- The spine of a plastic extruder that hangs on a robot: it joins extruder frame, pellet receiver and control box to an adapter on the robot's flange.
- Datum: the flange's axis; y sideways, z up.
- Adapter, behind: recess 31.5 across, 5 deep; M6 screws come through it at (±52, -21) and (±40, 42); 6 mm dowel at (0, 25), which reaches 9 in.
- Extruder frame, in front: 62 wide, z from -53 to -25, M6 threads at (±24, -46) and (±24, -32).
- Receiver, in front: M4 nuts at (-104, -15) and (-104, 39).
- Control box, in front: M4 nuts at y = 94 and 154, z = -7 and 37.
- Worst load: a knock on the nozzle tilts the frame with 200 N m at the lower adapter screws.
- The extruder is at its mass limit. It is taken off often.
- 60 a year.

Stiffness in one flat piece at little weight points to aluminium plate: 6061-T6, 10 mm thick, milled on both sides. The outline runs tightly round the outer screws, 290 by 104 overall.

Three windows between the fixings save 0.15 kg. They leave a web 72 mm wide in the middle. There the 200 N m has fallen to about 162, so the stress is 162,000 / 1,200 = 135 MPa, about half the yield.

For quick removal, a 31.46 mm spigot, 4 high, enters the adapter's recess and centres the extruder while the screws go in. It can't hold it: nearly 20 kg hang about 100 mm in front of the joint and would tip the spigot out, so a hoist or stand must carry the extruder whenever the four screws are not tight. The dowel's hole is reamed to 6.03 mm, so it slides on and still brings the nozzle back to within about 0.8 mm to either side: the play is 0.02 at the spigot and 0.01 at the dowel, 25 apart, and the tip is 613 below the flange's axis, so 0.02 + 0.03 / 25 x 613 = 0.76. The tip's place is measured again after each change. The four adapter holes take M6 wire thread inserts, 9 mm long, because bare aluminium threads would wear out under screws that are undone often. The holes are tapped through the full 10 mm with the inserts' outer thread, 7.3 across, which still leaves 5.35 mm of metal to the plate's top edge. The inserts sit just below the face to the adapter, and their tangs are broken off so that the screws can pass. All other holes are plain clearance holes.

The part in CadQuery (millimetres):

```python
"""Backplate. x is the brief's y, and y is its z + 35, so the flange's axis is at (0, 35). z = 0 is the face to the adapter, and z = 10 the face to the extruder frame."""

import cadquery as cq

HEAD_Z = 35
SLIP = 0.04  # comes off a shaft or spigot that slides into its seat
FLANGE_PCD = 50
FLANGE_PILOT = 31.5
CLEAR = {3: 3.4, 4: 4.5, 5: 5.5, 6: 6.6, 8: 9, 10: 11, 12: 13.5}


def corners(width, height, centre=(0, 0)):
    return [(centre[0] + i * width / 2, centre[1] + j * height / 2) for i, j in ((1, 1), (-1, 1), (-1, -1), (1, -1))]


def patch(x0, x1, y0, y1, r):
    """A rectangle between limits, with round corners."""
    return cq.Sketch().push([((x0 + x1) / 2, (y0 + y1) / 2)]).rect(x1 - x0, y1 - y0).reset().vertices().fillet(r)


BACKPLATE_THICK = 10
TOOL_DOWEL_HOLE = 6.03  # slides on the flange's dowel, so that the head comes off and goes back, its nozzle to within about 0.8
MOUNT_SCREWS = [(-52, 14), (52, 14), (40, 77), (-40, 77)]
INSERT_THREAD = 7.3  # outside diameter of the tapped thread (EG M6) that takes an M6 wire thread insert, 9 long
BACKPLATE_ROUND = 10
BACKPLATE = [(-114, 14), (-28, -8), (28, -8), (156, 24), (156, 76), (-114, 76)]
BACKPLATE_WINDOWS = [(-92, -36, 26, 66), (36, 84, 26, 66), (106, 142, 30, 72)]
RECEIVER_SCREWS, BOX_SCREWS = [(-104, 20), (-104, 74)], corners(60, 44, (124, 50))
TONGUE_SCREWS = [(y, z) for y in (-24, 24) for z in (-11, 3)]
BACKPLATE_HOLES = {
    "adapter": (MOUNT_SCREWS, INSERT_THREAD),
    "dowel": ([(0, HEAD_Z + FLANGE_PCD / 2)], TOOL_DOWEL_HOLE),
    "tongue": (TONGUE_SCREWS, CLEAR[6]),
    "boxes": (RECEIVER_SCREWS + BOX_SCREWS, CLEAR[4]),
}

plate = cq.Workplane("XY").polyline(BACKPLATE).close().offset2D(BACKPLATE_ROUND).extrude(BACKPLATE_THICK)
for window in BACKPLATE_WINDOWS:
    plate = plate.cut(cq.Workplane("XY").placeSketch(patch(*window, 8)).extrude(BACKPLATE_THICK))
plate = plate.union(cq.Workplane("XY").center(0, HEAD_Z).circle((FLANGE_PILOT - SLIP) / 2).extrude(-4))
for points, d in BACKPLATE_HOLES.values():
    plate = plate.cut(cq.Workplane("XY").pushPoints(points).circle(d / 2).extrude(BACKPLATE_THICK))

result = plate
```
